This piece joins the four legs of a lift saddle to the bracket that carries a robot's arm. Origin: the saddle's centre, x across, y up, z = 0 on the leg tips.

- Legs: x = ±138 to ±182, |y| = 50 to 239; M10 threads 25 deep at x = ±160, y = ±85 and ±225.
- Bracket, on your front: eight M12 screws at x = -45 and 60, y = -105, -30, 45 and 115, reaching 24 mm in. Two 10 mm dowels, pressed into your part, at x = 8, y = -105 and 115.
- Cables pass through at x = 100 to 160, |y| below 40.
- The column's face is 10 mm behind z = 0.

The arm weighs 2.7 kN and hangs 725 mm to one side; double that for hard stops. Keep it light, because it is lifted. Sixty a year.

The plate turns one bolt pattern into another and must stay flat and light. It is milled from aluminium 6061-T6 plate, 350 × 486 × 30 mm, in two set-ups.

The thickness follows from the M12 threads: 24 mm of engagement is twice the diameter, as aluminium wants, and the screws don't come out toward the column. The M10 heads are sunk 12 mm, so the bracket lies flat, and 18 mm stays under them.

The doubled load is 5.4 kN × 0.725 m = 3.9 kNm. Eight M10 screws at 25 kN, with friction of 0.15 and a mean radius of 229 mm, hold 6.9 kNm. The bracket's eight M12 screws sit closer in, at a mean radius of 93 mm, and are the weaker joint: at 25 kN they would hold only 2.8 kNm. In grade 10.9 and tightened to 50 kN, they hold 5.6 kNm.

Dowel holes are reamed 15 mm deep and stay blind, so the pins can't be driven through. A window of 62 × 84 mm at x = 130 passes the cables between the legs. The top edge has a notch of 44 × 32 mm in its middle.

CAD program (build123d, mm):

```python
"""Saddle plate."""

from collections import namedtuple
from functools import cache
from build123d import *

def grid(xs, ys):
    return [(x, y) for x in xs for y in ys]


def both(*values):
    return [side * v for v in values for side in (-1, 1)]


PITCH = {3: 0.5, 4: 0.7, 5: 0.8, 6: 1, 8: 1.25, 10: 1.5, 12: 1.75, 16: 2, 24: 3}
TAP_DRILL = {3: 2.5, 4: 3.3, 5: 4.2, 6: 5, 8: 6.8, 10: 8.5, 12: 10.2, 16: 14, 24: 21}
CLEAR = {3: 3.4, 4: 4.5, 5: 5.5, 6: 6.6, 8: 9, 10: 11, 12: 13.5, 16: 17.5}
COUNTERBORE = {4: 8, 5: 10, 6: 11, 8: 15, 10: 18, 12: 20, 16: 26}
BRACKET_DOWEL = (10, 32)
SADDLE_H = 486
LEG_X = (138, 182)
PLATE_W = 350
PLATE_T = 30
PLATE_NOTCH = (44, 32)
PLATE_SEAT = 18
LEG_HOLES, PLATE_WINDOW = grid(both(sum(LEG_X) / 2), both(85, 225)), (130, 62, 84)
BRACKET_HOLES, BRACKET_DOWELS = grid((-45, 60), (-105, -30, 45, 115)), [(8, -105), (8, 115)]
DOWEL_DEPTH = 15
WAYS = {"+X": (1, 0, 0), "-X": (-1, 0, 0), "+Y": (0, 1, 0), "-Y": (0, -1, 0), "+Z": (0, 0, 1), "-Z": (0, 0, -1)}
UNDER_TOP = (Align.CENTER, Align.CENTER, Align.MAX)
HoleNote = namedtuple("HoleNote", "kind at out d depth through top top_depth")
HOLE_TABLE = []  # every drilled hole is noted here, for the programs


def spots(out, level, points=((0, 0),), frame=Location()):
    """Places on the face that looks along out, at that level; points give the other two coordinates in their order."""
    k = "XYZ".index(out[1])
    return [frame * Plane((*p[:k], level, *p[k:]), x_dir=(0, 1, 0) if k == 0 else (1, 0, 0), z_dir=WAYS[out]).location for p in points]


def sink(places, d, depth, tip=None):
    with Locations(*places):
        if tip is None:
            Cylinder(d / 2, depth, align=UNDER_TOP, mode=Mode.SUBTRACT)
        else:
            Cone(tip / 2, d / 2, depth, align=UNDER_TOP, mode=Mode.SUBTRACT)


def note(kind, places, d, depth, through, top=0, top_depth=0):
    HOLE_TABLE.extend(HoleNote(kind, p.position, Plane(p).z_dir, d, depth, through, top, top_depth) for p in places)


def reamed(places, d, depth, through=True):
    sink(places, d, depth)
    if not through:
        sink(places, d - 0.3, depth + 2)
    note("ream", places, d, depth, through)


def tapped(places, m, depth, through=False):
    """A blind thread is drilled three pitches deeper."""
    sink(places, m, depth)
    if not through:
        sink(places, TAP_DRILL[m], depth + 3 * PITCH[m])
    note("tap", places, m, depth, through)


def counterbored(places, m, depth, seat):
    """For a cap screw that clamps the thickness seat."""
    sink(places, CLEAR[m], depth)
    sink(places, COUNTERBORE[m], depth - seat)
    note("drill", places, CLEAR[m], depth, True, COUNTERBORE[m], depth - seat)


def outline(corners):
    """A face from corners (x, y) or (x, y, radius)."""
    if sum(a[0] * b[1] - a[1] * b[0] for a, b in zip(corners, corners[1:] + corners[:1])) < 0:
        corners = corners[::-1]
    face = Face(Wire.make_polygon([(*c[:2], 0) for c in corners]))
    for radius in {c[2] for c in corners if len(c) > 2 and c[2]}:
        wanted = [Vector(c[:2]) for c in corners if c[2:] == (radius,)]
        face = face.fillet_2d(radius, [v for v in face.vertices() if any((Vector(v) - w).length < 1e-6 for w in wanted)])
    return face


def rectangle(w, h, r=0, at=(0, 0)):
    return outline([(at[0] + x * w / 2, at[1] + y * h / 2, r) for x, y in ((-1, -1), (1, -1), (1, 1), (-1, 1))])


def prism(face, axis, start, end, mode=Mode.ADD):
    """Extrudes a face along an axis; its two coordinates are the other axes in their order."""
    plane = {"X": Plane.YZ.offset(start), "Y": Plane.XZ.offset(-start), "Z": Plane.XY.offset(start)}[axis]
    extrude(plane * face, amount=abs(end - start), dir=WAYS[("+" if end > start else "-") + axis], mode=mode)


def cut(face, axis, start, end):
    prism(face, axis, start, end, Mode.SUBTRACT)


@cache
def make_saddle_plate():
    x, y, (notch, depth) = PLATE_W / 2, SADDLE_H / 2, PLATE_NOTCH
    with BuildPart() as plate:
        prism(outline([(-x, -y, 4), (x, -y, 4), (x, y, 4), (notch / 2, y, 4), (notch / 2, y - depth, 12), (-notch / 2, y - depth, 12), (-notch / 2, y, 4), (-x, y, 4)]), "Z", 0, PLATE_T)
        cut(rectangle(*PLATE_WINDOW[1:], 12, at=(PLATE_WINDOW[0], 0)), "Z", 0, PLATE_T)
        counterbored(spots("+Z", PLATE_T, LEG_HOLES), 10, PLATE_T, PLATE_SEAT)
        tapped(spots("+Z", PLATE_T, BRACKET_HOLES), 12, PLATE_T, through=True)
        reamed(spots("+Z", PLATE_T, BRACKET_DOWELS), BRACKET_DOWEL[0], DOWEL_DEPTH, through=False)
    return plate.part


result = make_saddle_plate()
```
